The operator of a wafer prober moves each of its two slides by turning a knob. This screw turns that into travel. Distances are from the inner face of the fixed bracket that holds it.

- Feed: 1 to 2.5 mm a turn. The slide must stay where it is left against a spring of 14 N.
- Brass nut in the slide: 14 mm long, near end 48 mm away at mid-travel, moving 26.3 mm each way. The slide behind it has a 9 mm bore.
- Spring round the screw, between nut and bracket: 8.9 mm inside diameter.
- Bracket: brass, 12 mm thick, with a 6 mm bore. The spring pushes the nut away from it, so the knob is drawn against its outer face. Its inner face takes the screw's thrust only when the slide is driven against its far stop or pushed toward the bracket.
- Knob beyond the bracket: 6 mm bore, M4 set screw 16 mm from the datum. The hand can put 325 N·mm on it.
- Room air, a film of grease; it must shed no particles.
- Quantity: 80 a year.

M8 in its standard pitch gives 1.25 mm a turn, so ordinary taps and dies will cut screw and nut. Its slope is only 1.25/(π x 7.2), or 3.2°, so friction holds the slide against the spring. The screw is turned from stainless 303, which cuts freely and needs no coating.

The thread runs from 21 to 86 mm. At the near end of travel the nut comes to 21.7 mm, just short of the thread's relief. At the far end it reaches 88.3 mm and still has about 11 of its 14 mm engaged. The rest, up to the bracket, is plain and 8 mm thick, and the spring slides freely over it.

At the bracket the screw steps down to a 5.95 mm journal. The spring's 14 N pull the screw away from the bracket, so the knob bears on the outer face and its set screw carries that load. The shoulder takes thrust the other way, when the slide is driven against its far stop or pushed toward the bracket. The journal is 27 mm long, through the bracket and into the knob, with a flat for the set screw. At 325 N·mm its full round section sees 16 x 325/(π x 5.95³) = 8 MPa in shear.

The model, in CadQuery:

```python
"""Lead screw."""

import cadquery as cq

LEAD_L = 86
LEAD_PLAIN = 21

# (diameter, z) points
outline = [
    (0, -LEAD_L),
    (6.4, -LEAD_L),
    (8, 0.8 - LEAD_L),
    (8, -LEAD_PLAIN),
    (6.4, -LEAD_PLAIN),
    (6.4, 2.5 - LEAD_PLAIN),
    (8, 2.5 - LEAD_PLAIN),
    (8, 0),
    (5.95, 0),
    (5.95, 26.5),
    (5, 27),
    (0, 27),
]

screw = (
    cq.Workplane("XZ")
    .polyline([(d / 2, z) for d, z in outline])
    .close()
    .revolve(360, (0, 0, 0), (0, 1, 0))
)

# flat for the knob's set screw
flat = cq.Workplane("XY").box(1.5, 6, 5, centered=False).translate((2.5, -3, 13.5))

result = screw.cut(flat)
```
